- Closes the underside of a 3.3 kg bench pump and carries its control board; comes off for service.
- Datum: x from mid-width, y rearwards from a line 152 mm behind the front face.
- Seat: the underside of a welded sheet body, 200 × 239 mm (y −152 to 87), with 16 mm flanges all round.
- Threads in the side flanges: M3 at x ±91, y −107 and 42. Welding may shift them by a few tenths.
- Control board, 80 × 60 mm, centred at (−35, 0), with M3 screws on 70 × 50 mm. It must stand clear of the metal.
- Four adhesive rubber feet, 16 mm across, at x ±86, y −127 and 62.
- Liquid can seep down two posts at (82, ±73).
- Wiped with ethanol. 400 a year.

This is a flat job, so it stays a flat plate: 1.2 mm DC01, laser cut and powder coated, with no bends. The body's flanges give the stiffness. The feet lie partly under the side flanges, which start at x ±84, so the pump's weight does not hang on the middle of the sheet.

The outline is 192 × 231 mm with 3 mm corners. It stays 4 mm inside the body on every side, so a slightly crooked weld does not leave an edge sticking out. For the same reason the M3 screws get 4 mm holes, which allow 0.5 mm of shift each way.

Four 4.2 mm holes take clinched standoffs for the board. Three 5 mm drains lie at x 72, y −65, 0 and 65: the outer two close to the posts, and all three clear of the flange that would cover them.

CAD program (CadQuery, mm):

```python
"""Bottom cover."""

import cadquery as cq

WIDTH = 200
FRONT = -152
BACK = 87
SHEET = 1.2
NOTCH_W = 4
COVER_SCREWS = [(x, y) for x in (-91, 91) for y in (FRONT + 45, BACK - 45)]
CLINCH_D = 4.2
COVER_HOLE = 4
DRAINS, DRAIN_D = [(72, y) for y in (-65, 0, 65)], 5  # for what seeps down the posts
BOARD_X = -35
BOARD_Y = 0
BOARD_SCREWS = [(x, y) for x in (-35, 35) for y in (-25, 25)]

result = (
    cq.Workplane("XY")
    .center(0, (FRONT + BACK) / 2)
    .rect(WIDTH - 2 * NOTCH_W, BACK - FRONT - 2 * NOTCH_W)
    .extrude(SHEET)
    .edges("|Z")
    .fillet(3)
)

holes = (
    cq.Workplane("XY")
    .pushPoints(COVER_SCREWS)
    .circle(COVER_HOLE / 2)  # wide, for the play of a welded housing
    .extrude(SHEET)
    .pushPoints([(BOARD_X + x, BOARD_Y + y) for x, y in BOARD_SCREWS])
    .circle(CLINCH_D / 2)
    .extrude(SHEET)
    .pushPoints(DRAINS)
    .circle(DRAIN_D / 2)
    .extrude(SHEET)
)

result = result.cut(holes)
```
